Design the front frame for a 14 inch touch screen on a machine. It protects the glass edge and also carries the emergency stop, top centre.

From the screen's middle: the case is 358 x 213 mm, with M4 threads in its front at (±171, ±99). The glass stands 3 mm proud of the case, 324 x 181 mm, and all of it must stay open to fingers. The stop button fits a standard 22 mm panel hole, and its contact block, 38 mm across and 42 mm deep, hangs behind the panel and so has to clear the case. Expect people to hit the button with 250 N. Dry, dusty hall. 120 a year.

A flat plate does both jobs. It is laser cut from 4.76 mm 5052-H32 and powder coated. The plate stands 1.76 mm above the glass, so a carton that brushes past meets metal first.

The frame is 360 x 215 mm with a 326 x 183 mm window, 1 mm clear of the glass all round. A rounded tab, 56 mm wide, rises from the top for the stop button. Its hole is 128 mm above the middle: the contact block then starts at 109 mm, 2.5 mm above the case.

The plate is coated blue, but a red emergency stop needs a yellow background (ISO 13850). So a flat yellow plastic ring, 45 mm across and 0.5 mm thick, is clamped under the button's collar, and shows 7.5 mm wide round the 30 mm head. The tab reaches 24 mm above the hole's middle and 28 mm to each side, so it has room. Plate and ring make 5.3 mm together, and a 22 mm button clamps up to 6 mm.

A hit on the button levers the plate over the case's top edge, 21.5 mm away. Each half of the 16 mm top strip takes 250 × 21.5 / 2 = 2.7 N m as twist, about 27 MPa. The button gives about a millimetre, which is acceptable.

CAD program (CadQuery, mm):

```python
"""Screen bezel."""

import cadquery as cq

PLATE_T = 4.76
SCREEN = (360, 215)
SCREEN_WINDOW = (326, 183)
STOP_Y = 128
BEZEL_SCREWS = [(sx * 171, sy * 99) for sx in (-1, 1) for sy in (-1, 1)]


def block(w, h, r):
    return cq.Workplane("XY").box(w, h, PLATE_T, centered=(True, True, False)).edges("|Z").fillet(r)


def bezel_sheet():
    return (
        block(*SCREEN, 8)
        .union(block(56, 72, 20).translate((0, STOP_Y - 12, 0)))
        .cut(block(*SCREEN_WINDOW, 3))
        .pushPoints([(0, STOP_Y)])
        .circle(11.15)  # 22 mm panel hole, IEC 60947-5-1; a 45 mm yellow ring goes under the button's collar
        .cutThruAll()
        .pushPoints(BEZEL_SCREWS)
        .circle(2.5)
        .cutThruAll()
    )


result = bezel_sheet()
```
